Please design the stud that connects a transformer's tap lead to a fixed contact in an off-circuit tap changer. We need 90,000 a year.

The stud enters from the front of the contact's copper lug, which is 3 mm thick, with a 6.3 mm hole and flat for 7.5 mm around its centre. On the far side it takes a cable lug up to 3 mm thick with a 6.4 mm hole, then a conical washer, 1 mm thick when flat, and an M6 nut 5.2 mm high. The switch ships with washer and nut run down and no cable lug.

The nut is tightened to 4.5 N m with one spanner. The stud must neither turn nor drop out when the nut is off. The cable lug must lie flat on the copper, which carries the 63 A. It hangs in oil at -25 to 100 °C.

With no tool on the head, the stud has to grip the copper itself. Its 6.4 mm neck gets a rolled straight knurl, 6.7 to 6.8 mm over the teeth, which cuts into the 6.3 mm hole as the stud is pressed in. The head can then be a plain dome.

The neck is 2.5 mm long and tapers away within the lug's last 0.5 mm, so the cable lug seats on copper. 

The M6 thread starts 0.8 mm beyond the lug, so the nut runs down even without a cable lug. The 15 mm shank reaches 2.8 mm past a full stack of 12.2 mm.

Tightening gives about 4.5 / (0.2 x 0.006) = 3,750 N, or 3,750 / 20.1 = 187 MPa in the thread. Cold-headed C10C carries that. The 9 mm head puts 3,750 / 32 = 117 MPa on the copper.

At 90,000 a year, heading and rolling waste almost no steel. Zinc plating finishes it.

The part in CadQuery (millimetres):

```python
"""Terminal screw."""

import cadquery as cq

BLADE_T = 3
DOME_D, DOME_HIGH, DOME_RADIUS = 9, 3, 2.8
TERMINAL_D, TERMINAL_PITCH, TERMINAL_L = 6, 1, 15  # stud M6, for cable lugs with a 6.4 hole, up to 3 thick
KNURL_D = 6.4
KNURL_L = 2.5
BLANK_D, RUN_OUT = TERMINAL_D - 0.65 * TERMINAL_PITCH, KNURL_L + 1.3 * TERMINAL_PITCH

# thread, knurled neck that is pressed into the lug, and domed head
screw = (
    cq.Workplane("XZ")
    .moveTo(0, -TERMINAL_L)
    .lineTo(TERMINAL_D / 2 - 0.6, -TERMINAL_L)
    .lineTo(TERMINAL_D / 2, 0.6 - TERMINAL_L)
    .lineTo(TERMINAL_D / 2, -RUN_OUT)
    .lineTo(BLANK_D / 2, -RUN_OUT)
    .lineTo(BLANK_D / 2, -BLADE_T)
    .lineTo(KNURL_D / 2, -KNURL_L)
    .lineTo(KNURL_D / 2, 0)
    .lineTo(DOME_D / 2, 0)
    .lineTo(DOME_D / 2, DOME_HIGH - DOME_RADIUS)
    .tangentArcPoint((DOME_D / 2 - DOME_RADIUS, DOME_HIGH), relative=False)
    .lineTo(0, DOME_HIGH)
    .close()
    .revolve(360, (0, 0, 0), (0, 1, 0))
)

result = screw
```
